- The second filter stage of a pool robot: it surrounds the leaf basket and carries 1.5 mm felt that catches silt. The owner lifts it out to rinse it, or leaves it out.
- Datum: centre of its seat in the hull.
- Basket: 250 × 124 mm at 179.5 mm height, its walls tapering inward by 1° toward the bottom. Its floor is 2 mm above the seat. Its rim sticks out 7 mm, with the underside at 177.5 mm.
- The hull's guides leave 255.7 × 129.7 mm at seat level.
- An inlet throat, up to 188 × 38 mm, rises through the seat into the basket, 28 mm ahead of the centre.
- About 11 m³/h passes from the basket outward through the sides. With a clean felt the pumps work at 3.4 kPa, and the felt takes a large part of that.
- Pool water, sun while drying; 100,000 a year.

The frame is a sleeve that nests round the basket and leaves the felt as much open wall as it can. ABS moulds well in thin, deep walls; here they are 2 mm thick and 177.5 mm high. Plain ABS yellows and grows brittle in the sun, so the frame is moulded in a UV-stabilised grade, which shrinks and takes glue like the plain one.

The walls follow the basket's 1° taper, 3.5 mm away from it. The felt takes 1.5 mm of that, so 2 mm stays free for water and for pulling the basket out. At the seat the sleeve has about 0.5 mm to the hull's guides on each side.

Twelve windows, 126 mm high, pierce the walls: four of 48 mm in each long side and two of 39 mm in each short one. Together they open 0.068 m², so the water crosses the felt at only about 0.05 m/s. The felt is glued to the bars between them and to the margins round them.

The floor is only a ledge round a 232 × 106 mm opening, which clears the inlet throat. The basket stands on this ledge, and its rim covers the sleeve's top edge, but a plain rim can't keep it closed in use. The strip above the windows of a long side is 22 × 2 mm and 220 mm long between the corners. It slips out from under such a rim once it bows outward by 3.5 mm, which it resists in bending with only about 4 N, while each kilopascal across the felt loads it with about 15 N. Silt then passes over the top. The basket's designer is therefore asked for a lip under each long side of the rim, flush with its edge: 1 mm thick, 4 mm deep and 220 mm long, which holds the sleeve from outside with 0.5 mm of play. The rim must have it before the frame is made. Even if the felt took the full 3.4 kPa, the strip's 51 N would bend the lip with only about 5 MPa, and where the rim gives, the sleeve goes with it and stays covered.

The basket may come down 2 mm to one side, and the lip mustn't land on the sleeve. So the lip is to be bevelled by 0.6 mm inside, and the sleeve's top edge has a bevel of 1 mm outside; with the play, that catches 2.1 mm.

The model, in FreeCAD:

```python
"""Fine filter frame, drawn where it sits in the robot: the centre of its seat is at (0, 82, 20.5), and the front is toward -y."""

import math
import FreeCAD as App
import Part
from FreeCAD import Vector

THIN = 2.0
DRAFT = 1.0
BASKET = (250, 124, 14)
BASKET_Y = 82
BASKET_Z = (22.5, 200)
SLEEVE_OUT = 5.5
LIP_BEVEL = 1.0  # on the top edge, for the lips under the basket's rim
PANE_Z = (50, 176)
LONG_PANES, SHORT_PANES = (4, 54, 48), (2, 45, 39)  # count, pitch, width


def tan(angle):
    return math.tan(math.radians(angle))


def outline(w, h, r, x=0, y=0, z=0):
    """A closed rectangle with round corners, centred on (x, y) at height z."""
    corners = []
    for sx, sy, start in ((1, 1, 0), (-1, 1, 90), (-1, -1, 180), (1, -1, 270)):
        centre = Vector(x + sx * (w / 2 - r), y + sy * (h / 2 - r), z)
        angles = [math.radians(start + a) for a in (0, 45, 90)]
        corners.append([centre + Vector(r * math.cos(a), r * math.sin(a), 0) for a in angles])
    edges = []
    for corner, following in zip(corners, corners[1:] + corners[:1]):
        edges.append(Part.Arc(*corner).toShape())
        edges.append(Part.LineSegment(corner[-1], following[0]).toShape())
    return Part.Wire(edges)


def basket_plan(inset, z):
    """The basket's outline at height z, moved inward by inset."""
    w, h, r = BASKET
    return outline(w - 2 * inset, h - 2 * inset, r - inset, 0, BASKET_Y, z)


def at_level(edges, z):
    """Those of the edges that lie flat at height z."""
    return [e for e in edges if abs(e.CenterOfMass.z - z) < 0.01]


def pane_windows(k):
    """The windows through two facing walls: k = 0 for front and rear, 1 for the sides."""
    count, pitch, width = (LONG_PANES, SHORT_PANES)[k]
    reach = BASKET[0]
    turn = App.Rotation(Vector(0, 0, 1), 90 * k) * App.Rotation(Vector(1, 0, 0), 90)
    place = App.Placement(Vector(0, BASKET_Y, sum(PANE_Z) / 2), turn)
    windows = []
    for n in range(count):
        profile = outline(width, PANE_Z[1] - PANE_Z[0], 3, (n - (count - 1) / 2) * pitch, 0, -reach)
        window = Part.Face(profile).extrude(Vector(0, 0, 2 * reach))
        window.Placement = place
        windows.append(window)
    return windows


def sleeve_body(t):
    top = BASKET_Z[1] - THIN
    floor = BASKET_Z[0] - THIN + t
    inset = t - SLEEVE_OUT
    body = Part.makeLoft([basket_plan(inset, top), basket_plan(inset + (top - floor) * tan(DRAFT), floor)], True, True)
    return body.makeFillet(1.5 * THIN - t, at_level(body.Edges, floor))


frame = sleeve_body(0)
frame = frame.makeChamfer(LIP_BEVEL, at_level(frame.Edges, BASKET_Z[1] - THIN))  # leads the lips over the sleeve
frame = frame.cut(sleeve_body(THIN))
opening = Part.Face(basket_plan(9, BASKET_Z[0] - 2 * THIN)).extrude(Vector(0, 0, 3 * THIN))
frame = frame.cut(opening)
for k in range(2):
    for window in pane_windows(k):
        frame = frame.cut(window)

result = frame.removeSplitter()
Part.show(result)
```
